The rear axle of a waffle iron turns half a turn by hand, and a sprung ball holds it level at both ends. One part is to carry both axle and ball.

Depths run backward from the axle's shoulder.
- Axle 28 mm across; shoulder radius 16 mm; an index plate turns 23.9 mm behind the shoulder.
- Ball 6 mm, centred 21.5 mm deep and 18.5 mm straight below the axis. Its spring is 5.8 mm across and 10.7 mm long when fitted, and pushes backward with 31 N.
- Housing: half-round seats, 35.3 mm across, above and below, in walls from about 1 to 3.5 mm deep. A deck at axis height has M4 threads 26 mm each side, 13 mm deep, and an opening 38 mm wide from 5 to 25 mm deep.
- Load 205 N down. The axle can't be hotter than the 205 °C baking plate.
- Greased at assembly.
- Quantity: 8,000 a year.

Heat and a sliding fit point to PPS with 40% glass fibre, injection-moulded. The bore, thrust face and ball pocket then come from one tool, in line with each other.

The body is a 35 mm cylinder, 23.5 mm long, which leaves 0.4 mm of end play before the index plate. The 28.2 mm bore gives the axle 0.2 mm of play and leaves a 3.4 mm wall. At 205 N the pressure is 205 / (28 × 23.5) = 0.3 MPa.

A lump under the body holds the pocket, which is open to the rear. The pocket is 15 mm deep and 6.4 mm across at its mouth, so the ball slides freely. It tapers slightly toward a 2.5 mm floor that takes the spring. Between pocket and bore 1.2 mm of wall remains.

A flange 66 × 13 × 4 mm lies on the deck at axis height and takes both screws. The lump drops through the deck's opening.

The model, in CadQuery:

```python
"""Bearing block. The axle's axis is the y axis, with y running backward and z up; its shoulder, where depths start, is at y = 142."""

from math import cos, radians, sin, tan
import cadquery as cq

HUB_Y = (119, 142)
AXLE_D = 28
BLOCK_D, BLOCK_W, BLOCK_END, BLOCK_SCREWS = 35, 66, 165.5, [(-26, 155), (26, 155)]
DETENT_R = 18.5
BALL_D = 6
POCKET_L = 15


def peg(d, length, draft, start, direction):
    """A round form, d across at start, that narrows along direction."""
    return cq.Solid.makeCone(
        d / 2, d / 2 - length * tan(radians(draft)), length, cq.Vector(*start), cq.Vector(*direction)
    )


def block(w, d, height, draft, r, at):
    """A rectangular form with corners r, w x d at z = 0, that narrows toward the top."""
    outline = cq.Sketch().rect(w, d).vertices().fillet(r)
    return cq.Workplane("XY", origin=(*at, 0)).placeSketch(outline).extrude(height, taper=draft)


def barrel(r, y0, y1):
    return cq.Workplane("XZ", origin=(0, y0, 0)).circle(r).extrude(y0 - y1)


def trough(r, y0, y1, height, draft, z0):
    """A U along y, round below z = z0, whose sides open upward."""
    x, z = r * cos(radians(draft)), -r * sin(radians(draft))
    top = x + (height - z) * tan(radians(draft))
    return (
        cq.Workplane("XZ", origin=(0, y0, z0))
        .moveTo(-x, z)
        .threePointArc((0, -r), (x, z))
        .lineTo(top, height)
        .lineTo(-top, height)
        .close()
        .extrude(y0 - y1)
    )


def spring_pocket():
    return peg(BALL_D + 0.4, POCKET_L, 0.55, (0, BLOCK_END, -DETENT_R), (0, -1, 0))


bearing = (
    barrel(BLOCK_D / 2, HUB_Y[1], BLOCK_END)
    .union(block(BLOCK_W, 13, 4, 2, 5, (0, BLOCK_SCREWS[0][1])))
    .union(trough(5.6, BLOCK_END - POCKET_L - 2.5, BLOCK_END, 6, 2, -DETENT_R))
    .cut(barrel(AXLE_D / 2 + 0.1, HUB_Y[1], BLOCK_END))
    .cut(cq.Workplane(obj=spring_pocket()))
)
for x, y in BLOCK_SCREWS:
    bearing = bearing.cut(cq.Workplane(obj=peg(4.5, 4, 2, (x, y, 4), (0, 0, -1))))

result = bearing
```
